Design the upright shaft that takes 4 N m, in both directions and at up to 5,000 rpm, from a bevel pinion down to a mitre gear inside a greased tool holder. Measured up from the mitre gear's lower face, it carries that gear (12 mm bore, 4 mm key) to 12, a shim, a 12 x 28 x 8 bearing from 12.5, a spacer, a second such bearing from 51 to 59, a shim, and the pinion (10 mm bore, 3 mm key) from 59.5 to 85.5, with a washer on top. The pinion's teeth push sideways with 340 N at 81 mm; everything must be clamped as one stack by an M5 screw from above, and another shaft's nut passes 3.5 mm below the datum. 300 a year.

The overhung pinion decides this shaft. Its 340 N acts about 23 mm above the root of the 10 mm stub and bends it with 8 N m, or 81 MPa, so I choose 42CrMo4, turned, hardened and tempered, with ground seats. A 0.8 mm fillet eases the root, and the pinion's keyway starts 2.5 mm inside the hub, away from that fillet.

A head 16 mm across and 2 mm thick stops the stack from below and still clears the nut by 1.5 mm. From there the diameters only fall, 12 then 10 mm, so all parts slide on from above.

The 12 mm seat ends 1 mm inside the upper bearing and the stub 0.5 mm under the washer. The washer under the M5 screw therefore bears on the pinion and never on the shaft. Both keyways have round ends, for an end mill.

CAD program (CadQuery, mm):

```python
"""Input shaft, upright as fitted. Its z = 0 is the head's underside, 2 mm below the mitre gear's lower face.

Constants that end in _Z are heights above the tool holder's underside.
"""

import cadquery as cq

EDGE = 0.5  # chamfers of turned ends
INPUT_BEARING_BORE, INPUT_BEARING_WIDTH = 12, 8
PINION_SHIM_WIDTH, MITRE_SHIM_WIDTH = 0.5, 0.5  # DIN 988; they set the input shaft's gears
PINION_KEY = (3, 12, 1.8)  # width, length, depth in the shaft
MITRE_KEY = (4, 10, 2.5)
SPINDLE_Z = 26.5
SPUR_MODULE, SPUR_TEETH = 1, 46
LAY_Z = SPINDLE_Z + SPUR_MODULE * SPUR_TEETH
PINION_BORE, PINION_LENGTH = 10, 26
MITRE_BORE, MITRE_LENGTH = 12, 12
MITRE_MOUNTING = 26  # from the back face to the mate's axis
MITRE_BACK_Z = LAY_Z + MITRE_MOUNTING
LOWER_BEARING_Z = MITRE_BACK_Z + MITRE_SHIM_WIDTH
INPUT_SPACER_WIDTH = 30.5
UPPER_BEARING_Z = LOWER_BEARING_Z + INPUT_BEARING_WIDTH + INPUT_SPACER_WIDTH
PINION_Z = UPPER_BEARING_Z + INPUT_BEARING_WIDTH + PINION_SHIM_WIDTH
WASHER_Z = PINION_Z + PINION_LENGTH
DRAW = 0.5  # the stub ends so far inside the pinion, and the 12 mm seat twice as far inside the upper bearing
INPUT_HEAD_D, INPUT_HEAD_T = 16, 2
PINION_TAP_D, PINION_TAP_PITCH, PINION_TAP_LENGTH = 5, 0.8, 9.5
INPUT_Z = MITRE_BACK_Z - MITRE_LENGTH - INPUT_HEAD_T
STUB_FILLET, PINION_KEY_IN = 0.8, 2.5  # the stub's root, and how far inside the pinion its keyway starts
STUB_AT = UPPER_BEARING_Z + INPUT_BEARING_WIDTH - 2 * DRAW - INPUT_Z
INPUT_STEPS = [(INPUT_HEAD_D, INPUT_HEAD_T), (INPUT_BEARING_BORE, STUB_AT - INPUT_HEAD_T),
               (PINION_BORE, WASHER_Z - DRAW - INPUT_Z - STUB_AT)]
INPUT_KEYS = [(MITRE_KEY, MITRE_BORE, INPUT_HEAD_T + MITRE_LENGTH / 2),
              (PINION_KEY, PINION_BORE, PINION_Z + PINION_KEY_IN + PINION_KEY[1] / 2 - INPUT_Z)]


def stepped(steps):
    """Cylinders (diameter, length), one after the other along z."""
    body, start = cq.Workplane("XY"), 0
    for d, length in steps:
        body = body.union(cq.Workplane("XY", origin=(0, 0, start)).circle(d / 2).extrude(length))
        start += length
    return body


def core_d(d, pitch):
    return round(d - pitch, 1)


def drill_depth(length, pitch):
    return length + 2 * pitch


def key_seat(in_shaft, d, z):
    """The floor of a keyway on the +x side of a shaft."""
    return cq.Plane(origin=(d / 2 - in_shaft, 0, z), xDir=(0, 0, 1), normal=(1, 0, 0))


def make_shaft(steps, keys, end=EDGE):
    shaft = (
        stepped(steps)
        .faces("<Z").edges().chamfer(EDGE)
        .faces(">Z").edges().chamfer(end)
    )
    for (width, length, in_shaft), d, z in keys:
        shaft = shaft.cut(cq.Workplane(key_seat(in_shaft, d, z)).slot2D(length, width).extrude(width))
    return shaft


shaft = (
    make_shaft(INPUT_STEPS, INPUT_KEYS)
    .edges("%CIRCLE")
    .filter(lambda e: abs(e.radius() - PINION_BORE / 2) < 1e-3 and abs(e.Center().z - STUB_AT) < 1e-3)
    .fillet(STUB_FILLET)
)
result = (
    shaft.faces(">Z").workplane(origin=(0, 0, 0))
    .cboreHole(core_d(PINION_TAP_D, PINION_TAP_PITCH), PINION_TAP_D, PINION_TAP_LENGTH,
               drill_depth(PINION_TAP_LENGTH, PINION_TAP_PITCH))
)
```
